On the nose of a patrol robot a small laser scanner needs protection from rain and from hands, without losing its view ahead. It is 46 mm in diameter and 34 mm high and stands on a level sheet ledge; its axis on that ledge is the datum. Its view must stay free over at least 200° to the front. Two 4.8 mm holes come up through the 2 mm ledge, 44 mm to either side and 26 mm behind. A panel leaning back 32°, about 355 mm wide at the scanner's height, rises from the ledge 38 mm behind the axis. The ledge ends 43 mm ahead, and a camera begins 63 mm up. Twenty a year, used outdoors.

The scanner looks out under a roof, so everything that holds the roof has to stand behind it. I make roof and foot in one piece of sintered PA12, sealed and painted. Its back must follow a leaning panel and its foot must wrap round a cylinder; printing gives both without a mould.

The roof is 8 mm thick and starts 36 mm above the ledge, 2 mm clear of the scanner. It reaches 23 mm forward, level with the scanner's front, and widens from 66 to 110 mm towards the panel.

The foot is 102 mm wide and begins 19 mm behind the axis, which leaves a view of about 220° past it. The panel's own side edges cut this to about 210°, still more than the 200° needed. A round hollow of 28 mm radius keeps it 5 mm off the scanner. Two 3.3 mm pilot holes go 13 mm up into it for 4.2 mm tapping screws from below, so no screw shows. The upper edges have a 2 mm chamfer.

CAD program (FreeCAD, mm):

```python
"""Scanner hood, drawn in the robot's frame: the scanner's axis meets the ledge at (0, -547, 487), z points up and the front faces -y."""

import FreeCAD as App
import Part
from FreeCAD import Vector

PILOT = {2.2: 1.7, 4.2: 3.3}  # for thread-forming screws in nylon
SKIN = 2
BROW = (146, -256, 893)  # front panel, upper corner
CHIN = (188, -582, 370)  # front panel, lower corner
COWL_Z = 487
SCANNER_Y = -547
SCANNER_D = 46
SCANNER_H = 34
HOOD_TOP, HOOD_X, HOOD_END, HOOD_SCREW_X, HOOD_SCREW_Y = 531, (33, 55), -470, 44, -521


def prism(points, z, height, radius):
    """An upright prism with rounded corners."""
    corners = [Vector(x, y, z) for x, y in points]
    solid = Part.Face(Part.makePolygon(corners + corners[:1])).extrude(Vector(0, 0, height))
    uprights = [e for e in solid.Edges if abs(e.CenterOfMass.z - z - height / 2) < 0.01]
    return solid.makeFillet(radius, uprights)


# everything behind the front panel, which runs straight across the robot
section = [Vector(-100, y, z) for y, z in (CHIN[1:], BROW[1:], (0, BROW[2]), (0, CHIN[2]))]
behind_front = Part.Face(Part.makePolygon(section + section[:1])).extrude(Vector(200, 0, 0))
HOOD_SCREWS = [Vector(x, HOOD_SCREW_Y, COWL_Z - SKIN) for x in (-HOOD_SCREW_X, HOOD_SCREW_X)]

roof, half = COWL_Z + SCANNER_H + 2, [(HOOD_X[0], SCANNER_Y - SCANNER_D / 2), (HOOD_X[1], HOOD_SCREW_Y), (HOOD_X[1], HOOD_END)]
hood = prism([*half, *((-x, y) for x, y in half[::-1])], roof, HOOD_TOP - roof, 4)
hood = hood.makeChamfer(2, [e for e in hood.Edges if abs(e.CenterOfMass.z - HOOD_TOP) < 0.01])

block_x, block_y = HOOD_SCREW_X + 7, HOOD_SCREW_Y + 18
block = prism(
    [(-block_x, block_y - 25), (block_x, block_y - 25), (block_x, block_y + 25), (-block_x, block_y + 25)],
    COWL_Z, roof - COWL_Z, 4,
)
hood = hood.fuse(block).removeSplitter()
hood = hood.cut(Part.makeCylinder(SCANNER_D / 2 + 5, roof - COWL_Z, Vector(0, SCANNER_Y, COWL_Z)))
hood = hood.cut(behind_front)
for spot in HOOD_SCREWS:
    hood = hood.cut(Part.makeCylinder(PILOT[4.2] / 2, 15, spot))

result = hood
Part.show(result)
```
